In a massage head, the applicator is carried on a part that moves 15 mm toward a force sensor, against springs, and then meets a firm stop. The sensor's face is the datum. Three 8 mm rods stand on it on a 56 mm circle; ball bushings of 15 by 45 mm run on them from 46 to 91 mm. Springs of 13 mm round the rods are 44 mm long as fitted. An applicator cup with a 96.3 mm bore slips over the part and is held by three M3 screws from outside, 63 mm up. An inductive switch, 41.5 mm off centre in line with one rod, needs a steel M6 x 10 screw as its target. Heater and motor leads must pass through. The push is 80 N in use and 124 N at the stop. 100 a year.

The part is a disc with a central hub. I turn it from 6061, cut seats and windows on the mill, tap the rim in a jig and anodise it. Low weight helps, since it moves with every breath.

The disc is 96 mm across and runs from 44 to 68 mm. Its back takes the springs, and at 24 mm thick it grips the bushings over 22 mm, with a 2 mm floor beneath them. The seats are 15.3 mm, larger than the bushings, because three rods never stand exactly true: each bushing is bonded while it runs on its own rod, so the slide cannot bind.

The 28 mm hub reaches down to 15 mm above the sensor. It is the end stop, and it keeps an overload in the middle instead of on the springs. Three 25 mm windows between the seats pass the leads and save weight. The M6 thread for the target screw is 13 mm deep, and the M3 threads sit in the rim.

The model, in CadQuery:

```python
"""Slide. The sensor's face lies at z = 180, and z runs away from it."""

import math
import cadquery as cq

LEAD_IN = 0.5
SENSOR_END = 180
ROD_PCD = 56
SLIDE_TOP = 224
SLIDE_THICK = 24
SLIDE_D = 96
STROKE = 15
ROD_D = 8
BUSHING_FLOOR = 2
SLIDE_WINDOW = 25
BUSHING_SEAT = 15.3  # lets each bushing find its rod before the adhesive sets
SWITCH_X = 41.5
SWITCH_FLAG, FLAG_THREAD_DEPTH = (6, 10, 10, 4), 13  # the steel that the switch sees on the slide: a screw ISO 4017 M6 x 10
PITCH = {2: 0.4, 2.5: 0.45, 3: 0.5, 4: 0.7, 5: 0.8, 6: 1, 8: 1.25, 10: 1.5, 12: 1.75, 20: 1.5}


def tapped(at, along, d, depth):
    """What a blind thread takes away. It is drilled three pitches deeper than it is tapped."""
    mouth = cq.Workplane(cq.Plane(origin=at, normal=along))
    core = mouth.circle((d - PITCH[d]) / 2).extrude(depth + 3 * PITCH[d])
    return mouth.workplane(offset=-1).circle(d / 2).extrude(depth + 1).union(core)


SLIDE_END = SLIDE_TOP + SLIDE_THICK
CUP_SCREW_Z = SLIDE_END - 5

hub_end = SENSOR_END + STROKE
hub = (
    cq.Workplane("XY", origin=(0, 0, hub_end))
    .circle(14)
    .extrude(SLIDE_TOP - hub_end)
    .faces("<Z")
    .chamfer(LEAD_IN)
)

slide = (
    cq.Workplane("XY", origin=(0, 0, SLIDE_TOP))
    .circle(SLIDE_D / 2)
    .extrude(SLIDE_THICK)
    .edges("%CIRCLE")
    .chamfer(LEAD_IN)
    .union(hub)
    .faces(">Z")
    .workplane(origin=(0, 0, SLIDE_END))
    .hole(10)
    .edges(cq.selectors.RadiusNthSelector(0))
    .chamfer(LEAD_IN)
)

# The ball bushings are bonded in their seats while they stand on the rods.
slide = (
    slide.faces(">Z")
    .workplane(origin=(0, 0, SLIDE_END))
    .polarArray(ROD_PCD / 2, 0, 360, 3)
    .cboreHole(ROD_D + 1, BUSHING_SEAT, SLIDE_THICK - BUSHING_FLOOR)
    .faces(">Z")
    .workplane(origin=(0, 0, SLIDE_END))
    .polarArray((ROD_PCD + 2) / 2, 60, 360, 3)
    .hole(SLIDE_WINDOW)
)

for angle in (30, 150, 270):
    x, y = math.cos(math.radians(angle)), math.sin(math.radians(angle))
    slide = slide.cut(tapped((SLIDE_D / 2 * x, SLIDE_D / 2 * y, CUP_SCREW_Z), (-x, -y, 0), 3, 9))

slide = slide.cut(tapped((SWITCH_X, 0, SLIDE_TOP), (0, 0, 1), SWITCH_FLAG[0], FLAG_THREAD_DEPTH))

result = slide
```
